Face down on a massage chair, the client rests forehead and cheeks on a removable cushion, and this is its core. It lies on a flat horseshoe plate, 255 mm long and 214 mm wide, whose opening is 90 mm across and narrows to 46 mm at the chin end. The cushion may stand up to 10 mm beyond the plate's edges, inside and out. It is held by tape on a thin cloth sewn to its underside, with no stiff base of its own. A 0.8 mm leathercloth cover, with a seam round its upper edge, encloses it. Nose and mouth must stay free. The head's load is up to 100 N, for half an hour at a time, and 3,000 cushions are needed a year.

Cheeks and brow are sensitive, so every edge that the face can meet is round and the core is soft throughout: polyurethane foam of 45 kg/m³, 48 mm thick.

The horseshoe is 268 mm long and 227 mm wide and overhangs the plate by about 6 mm, so skin meets foam before plastic. The opening is 78 mm across at its widest and about 34 mm at the chin end, which leaves room for nose and mouth. The two prongs are nearly 80 mm wide and carry the cheeks.

With no board to form a corner, the lower edge is rounded to about 12 mm, and the cover can wrap under it smoothly. Near the top the outline steps in by 2 mm to seat the cover's seam. Above that come a 13 mm shoulder and a crown that rises 5 mm. A closed mould forms all these curves at once, and only the thin flash at its parting line and vents is trimmed off by hand.

CAD program (FreeCAD, mm):

```python
"""Face foam."""

from math import cos, radians, sin

import FreeCAD as App
import Part
from FreeCAD import Vector

FACE = ((110, 76), (250, 38), (40, 187), (115, -42))
FACE_EDGE = (50, 33, 14, 13, 22)
CROWN, SEAM_IN, SEAM_BEVEL = 5, 2, 3  # the top panel is sewn a little inside the side band
CLOTH = 0.8
BACKING = 0.5
BOARD_AT = CLOTH + BACKING


def outline(rows, inset, height):
    x, y, heading = -inset, 0, 90
    half = []
    for size, turn in rows:
        side = 1 if turn > 0 else -1
        radius = size - inset * side
        start = radians(heading)
        for part in (0.5, 1):
            end = radians(heading + turn * part)
            half.append((
                x + side * radius * (sin(end) - sin(start)),
                y - side * radius * (cos(end) - cos(start)),
            ))
        (x, y), heading = half[-1], heading + turn
    radius = y / abs(cos(radians(heading)))
    notch = (x + radius * (1 + sin(radians(heading))), 0)

    # the first arc and the notch each run across the middle line
    half = half[1:]
    points = half + [notch] + [(px, -py) for px, py in reversed(half)] + [(-inset, 0), half[0]]
    points = [Vector(px, py, height) for px, py in points]
    arcs = [
        Part.Arc(start, middle, end).toShape()
        for start, middle, end in zip(points[::2], points[1::2], points[2::2])
    ]
    return Part.Face(Part.Wire(arcs))


def top_edges(solid):
    return max(solid.Faces, key=lambda f: f.CenterOfMass.z).Edges


def bottom_edges(solid):
    return min(solid.Faces, key=lambda f: f.CenterOfMass.z).Edges


def cushion(rows, edge, inset):
    """A pad's whole body, or what lies inset under its skin. The crease where band and top meet is the seam."""
    thick, seam, shoulder, bottom, slope = edge
    band = outline(rows, inset, inset).extrude(Vector(0, 0, seam - 2 * inset))
    band = band.makeChamfer(SEAM_BEVEL - 2 * inset * (1 - cos(radians(45))), top_edges(band))
    band = band.makeFillet(bottom - inset, bottom_edges(band))

    crown_at = thick - inset - CROWN
    pad = outline(rows, inset + SEAM_IN, bottom).extrude(Vector(0, 0, thick - bottom - inset))
    pad = pad.makeChamfer(CROWN, slope - inset, top_edges(pad))
    pad = pad.makeFillet(2 * slope, top_edges(pad))
    crown_edges = [e for e in pad.Edges if abs(e.CenterOfMass.z - crown_at) < 0.1]
    pad = pad.makeFillet(shoulder - inset, crown_edges)
    return pad.fuse(band)


below = Part.makeBox(800, 400, BOARD_AT, Vector(-400, -200, 0))

result = cushion(FACE, FACE_EDGE, CLOTH).cut(below)
Part.show(result)
```
